- One of two lugs through which a hydraulic cylinder holds a hinged impact plate inside a crusher.
- Datum: the cylinder pin's axis. The pin is 35.055 in diameter and must sit tight.
- The impact plate's back is a vertical face 60 in front of the pin. It reaches from 320 below to 190 above.
- A square tube, 120 outside with corners of 20, runs across behind the plate. Its middle is 120 straight below the pin.
- The cylinder's eye is 40 wide. The lugs' mid-planes lie 43.5 to each side of its middle. The rod rises to the rear at 49° and, from 50 off the pin's axis on, is 45 thick.
- Load: 100 kN on the pair, pushing forward and 49° downward, with blows from rock.
- Dust and stone splinters.
- Quantity: 80 a year.

Each lug takes 50 kN, with shocks. It is cut from 40 mm S355 plate, which leaves 3.5 mm beside the cylinder's eye, but only 1 mm on each side of the rod, which runs between the lugs for about 20 mm. A 47 mm spacer must hold the lugs apart while they are welded. The pin's bearing stress is 50,000 / (35 × 40) = 36 MPa.

The hole is 35, so the pin is pressed in and can't work loose. For that the hole must be bored to H7 through both lugs once they are welded on, which gives a grip of 0.03 to 0.055 mm; a hole cut with the outline is too coarse. At least 50 mm of steel stands between hole and rear edge.

The push has to reach both the plate and the tube. The lug therefore runs 490 mm along the plate's back, from 310 below the pin to 180 above. A notch open to the front lets it straddle the tube, with inner corners of 20 to match. A rolled tube can be 1 mm over size, and wouldn't go into a notch of just 120. The notch therefore has 1 mm of play above, below and behind the tube, which makes it 122 high and 121 deep. Behind the notch a 49 mm strip joins the upper and lower parts, and above it 41.5 mm remain under the hole. Welds can then run along the plate and round three sides of the tube.

CAD program (CadQuery, mm):

```python
"""Second apron lug."""

import cadquery as cq

PIN_D = 35
SECOND_PIN = (-400, 2200)
SECOND_APRON_X = -315
APRON_T = 25
ARM_T = 40
APRON_BEAM_SECTION = (120, 120, 10)  # it takes a blow beside the middle to the lugs, in bending and torsion
APRON_BEAM_HALF = APRON_BEAM_SECTION[0] / 2
APRON_BEAM = (SECOND_APRON_X - APRON_T - APRON_BEAM_HALF, 2080)
APRON_BEAM_PLAY = 1  # above, below and behind the beam: a rolled tube can be 1 over size
SECOND_APRON_LUG_OUTLINE = [(60, -310), (60, 180), (-50, 50, 50), (-110, -50, 50), (-110, -210, 60), (10, -310)]

lug = (
    cq.Workplane("XZ")
    .polyline([corner[:2] for corner in SECOND_APRON_LUG_OUTLINE])
    .close()
    .moveTo(0, 0)
    .circle(PIN_D / 2)
    .extrude(ARM_T / 2, both=True)
)

# a corner (u, v, radius) is rounded
for u, v, *radius in SECOND_APRON_LUG_OUTLINE:
    if radius:
        lug = lug.edges("|Y").edges(cq.selectors.NearestToPointSelector((u, 0, v))).fillet(radius[0])

# the notch for the apron beam is open towards +X
beam_u = APRON_BEAM[0] - SECOND_PIN[0]
beam_v = APRON_BEAM[1] - SECOND_PIN[1]
notch = (
    cq.Workplane("XY", origin=(beam_u + APRON_BEAM_HALF / 2, 0, beam_v))
    .box(3 * APRON_BEAM_HALF + 2 * APRON_BEAM_PLAY, ARM_T, 2 * APRON_BEAM_HALF + 2 * APRON_BEAM_PLAY)
    .edges("|Y and <X")
    .fillet(2 * APRON_BEAM_SECTION[2])
)

result = lug.cut(notch)
```
